- Frames and carries the touchscreen in the domed lid of a robot's head; 150 a year.
- Datum: the lid's flat, z = 0, with the window's centre as origin.
- Lid: 3 mm thick, outer dome radius 936 mm, with a flat disc of 236 mm diameter cut into it. The disc's centre lies 12 mm from the origin, along the window's short side. On the other side of the origin the lid ends in a straight edge, 79 mm away, which cuts the disc off.
- Window: 128 × 221 mm, corners 5 mm.
- Screen: 10.1 inch, 142 × 234 × 9 mm, larger than the window, so it goes in from below. Behind it is a 1 mm plate with four holes at 110 × 248 mm, for 2.9 × 9.5 mm tapping screws.
- The window's raw edge must be hidden.
- Finger pressure, daily wiping.

The lid is flat only in the middle; the bezel's corners reach under the dome. A piece that follows both surfaces is easy to print in PA12 powder and awkward to machine.

The body is 150 × 260 mm. Its top copies the lid's inside with 0.1 mm for adhesive, so it bonds all over. A lip rises through the window with 0.3 mm of play and ends flush with the skin. It is 1.7 mm thick, covers the cut edge and leaves 124 × 217 mm open. That is too little for the whole picture: 10.1 inches are 257 mm from corner to corner, and the opening has 250 mm. The screen's pages must therefore be drawn within the middle 120 × 213 mm.

The seat for the glass lies 8 mm below the flat, and the screen's face 0.5 mm lower. At the screen's corners the lid's inside has already dropped to about 6.6 mm, so a seat shallower than that would run into it.

The pocket is 0.6 mm larger than the screen each way. The ends are 12.7 mm wide to take the four 2.3 mm pilot holes, into which the screws cut their own thread.

The screen is sealed against the daily wiping. In a pocket only as deep as the screen is thick, 9 mm, the glass would lie dry on its seat and liquid could seep past it into the head. The body therefore reaches 0.5 mm further down, to z = -17.5 mm. The plate behind the screen is screwed against it there and holds the glass 0.5 mm off its seat; the glass is bedded all round on silicone that fills those 0.5 mm.

CAD program (CadQuery, mm):

```python
"""Screen bezel. Lines the lid's window and carries the touchscreen; the lid's flat lies on z = 0."""

import cadquery as cq

WALL = 3  # vacuum-formed ABS
BOND = 0.1
INLAY = 0.3  # gap between the lip and the window's edge
TOWER_R = 250
DOME_RISE = 34
DOME_R = (TOWER_R**2 + DOME_RISE**2) / (2 * DOME_RISE)
FACET_DEEP = 7.5  # the flat on the dome
SCREEN_SHIFT, SCREEN_WINDOW, SCREEN_SUNK = 12, (128, 221), 8
SCREEN_SIZE, SCREEN_SCREWS = (142, 234, 9), (110, 248)
SCREEN_BED = 0.5  # silicone between the glass and its seat


def dome(inset):
    """The crown of the head with its flat for the screen, that far inside the skin."""
    ball = cq.Workplane(origin=(-SCREEN_SHIFT, 0, FACET_DEEP - DOME_R)).sphere(DOME_R - inset)
    below_flat = cq.Workplane(origin=(-SCREEN_SHIFT, 0, -inset)).circle(TOWER_R).extrude(-DOME_RISE)
    return ball.intersect(below_flat)


def screen_window(grow, low, high):
    return (
        cq.Workplane(origin=(0, 0, low))
        .rect(SCREEN_WINDOW[0] + 2 * grow, SCREEN_WINDOW[1] + 2 * grow)
        .extrude(high - low)
        .edges("|Z")
        .fillet(5 + grow)
    )


under = -SCREEN_SUNK - SCREEN_BED - SCREEN_SIZE[2]
lip = screen_window(-INLAY, -SCREEN_SUNK, 1).intersect(dome(0))
seat = (
    cq.Workplane(origin=(0, 0, -SCREEN_SUNK))
    .rect(SCREEN_SIZE[0] + 0.6, SCREEN_SIZE[1] + 0.6)
    .extrude(-20)
)

bezel = (
    cq.Workplane(origin=(0, 0, under))
    .rect(SCREEN_SIZE[0] + 8, SCREEN_SCREWS[1] + 12)
    .extrude(-under)
    .edges("|Z")
    .fillet(6)
    .intersect(dome(WALL + BOND))
    .union(lip)
    .cut(screen_window(-2, -20, 20))
    .cut(seat)
    .copyWorkplane(cq.Workplane("XY"))
    .rarray(*SCREEN_SCREWS, 2, 2)
    .hole(2 * 1.15)  # pilots
)

result = bezel
```
